This plate closes one side of an underwater vehicle, guards it against rock and stands it on the ground. x runs from the middle, z up from the ground.
- Two shelves end on its inboard face. Upper, z = 208.5: M5 screws at x = ±175, 5 mm pins at ±160. Lower, z = 101.5: screws at ±165, pins at ±180. The pins stand 6 mm proud.
- One lamp bracket inboard, M4, 206 toward the bow, z = 151.
- Thruster jets, 78 mm wide, cross it at 30° to its face, centred on x = ±61, z = 146.
- Two feet, 6 mm thick, reach the ground: M4 at x = ±107, ±127, ±147, z = 13.
- Wear strips and a side plate outside: M3 at (±33, 54.5), (±138, 90.6), (±35, 260).
- It may have to bear 200 N standing, and mustn't snag lines.
- 60 a year, half for port and half for starboard.

The plate must take knocks, stay light in water and come in small numbers, so I rout it from 10 mm HDPE. The outline is an oval 482 mm long with two legs, and its edges are rounded by 3 mm so that lines slide off.

The jets settle the opening. At 30° a 78 mm jet leaves a footprint 156 mm long, which drifts 17 mm further through the plate's thickness. An oval window of 330 x 182 clears both.

Shelf and lamp screws are countersunk from outside, so their heads lie flush. The shelf pins enter blind holes 7 mm deep, which leaves the outside closed. The feet are let in by 5 mm: the step's edge takes the ground load, and the screws only hold the foot in place. The M3 holes are threaded straight through the plate, which is enough for trim.

Every hole is repeated fore and aft, the lamp's too, so one piece serves port and starboard.

CAD program (CadQuery, mm):

```python
"""Outer plate, drawn lying flat: y here is the brief's z, up from the ground, and z runs outward from the inboard face at 0."""

import math

import cadquery as cq

CLEAR = {2: 2.4, 3: 3.4, 4: 4.5, 5: 5.5, 6: 6.6}
SINK = {2.5: 4.7, 3: 6.72, 4: 8.96, 5: 11.2}  # countersunk heads, ISO 10642
PLATE_T = 10
EDGE_R = 3
POD_DECK_Z = 202
POD_FLOOR_Z = 95
DOWEL_L = 10
DOWEL_FLOOR = 1.5
JOINT_Z = DOWEL_FLOOR + DOWEL_L / 2
PIN_L = 14
PIN_IN = 8
PIN_HOLE = 5.1
PIN_BLIND = PIN_L - PIN_IN + 1
POD_DECK_PIN_X, POD_FLOOR_PIN_X = [(-88, 88), (-160, 160)], [(-35, 35), (-180, 180)]  # inner and outer edge
POD_DECK_OUT_X = (-175, 175)
POD_FLOOR_OUT_X = (-165, 165)
OUTER_A, OUTER_UP, OUTER_DOWN, OUTER_Z = 241, 108, 129, 169
WINDOW_A, WINDOW_B, WINDOW_Z = 165, 91, 156
LEG, LEG_R = [(86, 60), (86, 4), (159, 4), (181, 58), (194, 98)], 8
LEG_SLOT, LEG_SLOT_W = [(104, 49), (132, 61), (157, 77)], 5
FOOT = [(85, 0), (161, 0), (185, 60), (178, 69), (85, 33)]
FOOT_LAP = 5
FOOT_SCREWS = [(x, 13) for x in (107, 127, 147)]
STRIP = [(27, 54), (88, 66), (143, 94)]
STRIP_END = 0.05
SIDE_PLATE_Z = 260
SIDE_PLATE_PITCH = 70
SPARE_D = 3.4
OUTER_SPARE = (190, 140)
LAMP_PIVOT = (206, 151)


def fore_aft(*spots):
    return [(side * x, y) for x, y in spots for side in (1, -1)]


def level_row(xs, z):
    return [(x, z + JOINT_Z) for x in xs]


def arc_through(points):
    return cq.Edge.makeThreePointArc(*[cq.Vector(x, y, 0) for x, y in points])


STRIP_HOLES = [arc_through(STRIP).positionAt(t).toTuple()[:2] for t in (STRIP_END, 1 - STRIP_END)]
SIDE_PLATE_HOLES = fore_aft((SIDE_PLATE_PITCH / 2, SIDE_PLATE_Z))
OUTER_SUNK = level_row(POD_DECK_OUT_X, POD_DECK_Z) + level_row(POD_FLOOR_OUT_X, POD_FLOOR_Z)
OUTER_TAPPED = fore_aft(*STRIP_HOLES) + SIDE_PLATE_HOLES
OUTER_PIN_HOLES = level_row(POD_DECK_PIN_X[1], POD_DECK_Z) + level_row(POD_FLOOR_PIN_X[1], POD_FLOOR_Z)


def foot_lap():
    """Where a foot is let into its leg."""
    (x0, z0), (x1, z1) = FOOT[-1], FOOT[-2]
    slope, more = (z1 - z0) / (x1 - x0), 14
    return [(x0 - more, -more), (x1 + 2 * more, -more), (x1 + 2 * more, z1 - more), (x1 + more, z1 + slope * more + 0.2), (x0 - more / 2, z0 - slope * more / 2 + 0.2), (x0 - more, z0 - more)]


def leg_root(start, end, clear):
    """The round between a leg's edge and the lower ellipse: its ellipse angle, then its points on the ellipse, midway and on the leg."""
    p = cq.Vector(*start, 0)
    edge = cq.Vector(*end, 0) - p
    off_leg = cq.Vector(edge.y, -edge.x, 0).normalized()

    def place(angle):
        c, s = math.cos(math.radians(angle)), math.sin(math.radians(angle))
        point = cq.Vector(OUTER_A * c, OUTER_Z + OUTER_DOWN * s, 0)
        return point, cq.Vector(c / OUTER_A, s / OUTER_DOWN, 0).normalized()

    within = -45  # an ellipse angle inside the leg; clear is one outside it
    for _ in range(60):
        angle = (within + clear) / 2
        point, off_ellipse = place(angle)
        if (point + off_ellipse * LEG_R - p).dot(off_leg) > LEG_R:
            clear = angle
        else:
            within = angle
    centre = point + off_ellipse * LEG_R
    middle = centre - (off_leg + off_ellipse).normalized() * LEG_R
    on_leg = centre - off_leg * LEG_R
    return angle, [v.toTuple()[:2] for v in (point, middle, on_leg)]


def leg_slot():
    arc, half = arc_through(LEG_SLOT), LEG_SLOT_W / 2
    centre = arc.arcCenter()

    def beside(t, d):
        point = arc.positionAt(t)
        return (point + (point - centre).normalized() * d).toTuple()[:2]

    return (
        cq.Workplane("XY")
        .moveTo(*beside(0, half))
        .threePointArc(beside(0.5, half), beside(1, half))
        .tangentArcPoint(beside(1, -half), relative=False)
        .threePointArc(beside(0.5, -half), beside(0, -half))
        .tangentArcPoint(beside(0, half), relative=False)
        .close()
        .extrude(PLATE_T)
    )


def aft(spot):
    return (-spot[0], spot[1])


inner, (inner_top, inner_mid, inner_leg) = leg_root(LEG[0], LEG[1], -90)
outer, (outer_top, outer_mid, outer_leg) = leg_root(LEG[3], LEG[4], 0)

plate = (
    cq.Workplane("XY")
    .moveTo(OUTER_A, OUTER_Z)
    .ellipseArc(OUTER_A, OUTER_UP, 0, 180)
    .ellipseArc(OUTER_A, OUTER_DOWN, 180, 180 - outer)
    .threePointArc(aft(outer_mid), aft(outer_leg))
    .lineTo(*aft(LEG[3]))
    .lineTo(*aft(LEG[2]))
    .lineTo(*aft(LEG[1]))
    .lineTo(*aft(inner_leg))
    .threePointArc(aft(inner_mid), aft(inner_top))
    .ellipseArc(OUTER_A, OUTER_DOWN, 180 - inner, 360 + inner)
    .threePointArc(inner_mid, inner_leg)
    .lineTo(*LEG[1])
    .lineTo(*LEG[2])
    .lineTo(*LEG[3])
    .lineTo(*outer_leg)
    .threePointArc(outer_mid, outer_top)
    .ellipseArc(OUTER_A, OUTER_DOWN, 360 + outer, 360)
    .close()
    .moveTo(0, WINDOW_Z)
    .ellipse(WINDOW_A, WINDOW_B)
    .extrude(PLATE_T)
)
plate = (
    plate.edges("|Z")
    .filter(lambda e: (round(abs(e.Center().x), 3), round(e.Center().y, 3)) in LEG[1:4])
    .fillet(LEG_R)
)
plate = plate.faces("|Z").edges().fillet(EDGE_R)

plate = plate.cut(leg_slot().mirror("YZ", union=True))

lap = cq.Workplane("XY", origin=(0, 0, PLATE_T - FOOT_LAP)).polyline(foot_lap()).close().extrude(FOOT_LAP)
plate = plate.cut(lap).cut(lap.mirror("YZ"))

plate = (
    plate.copyWorkplane(cq.Workplane("XY", origin=(0, 0, PLATE_T)))
    .pushPoints(OUTER_SUNK)
    .cskHole(CLEAR[5], SINK[5], 90)
    .pushPoints(fore_aft(LAMP_PIVOT))
    .cskHole(CLEAR[4], SINK[4], 90)
    .pushPoints(fore_aft(*FOOT_SCREWS))
    .hole(CLEAR[4])
    .pushPoints(OUTER_TAPPED)
    .hole(3)
    .pushPoints(fore_aft(OUTER_SPARE))
    .hole(SPARE_D)
)

result = (
    plate.copyWorkplane(cq.Workplane("XY", origin=(0, 0, PIN_BLIND)))
    .pushPoints(OUTER_PIN_HOLES)
    .hole(PIN_HOLE, PIN_BLIND)
)
```
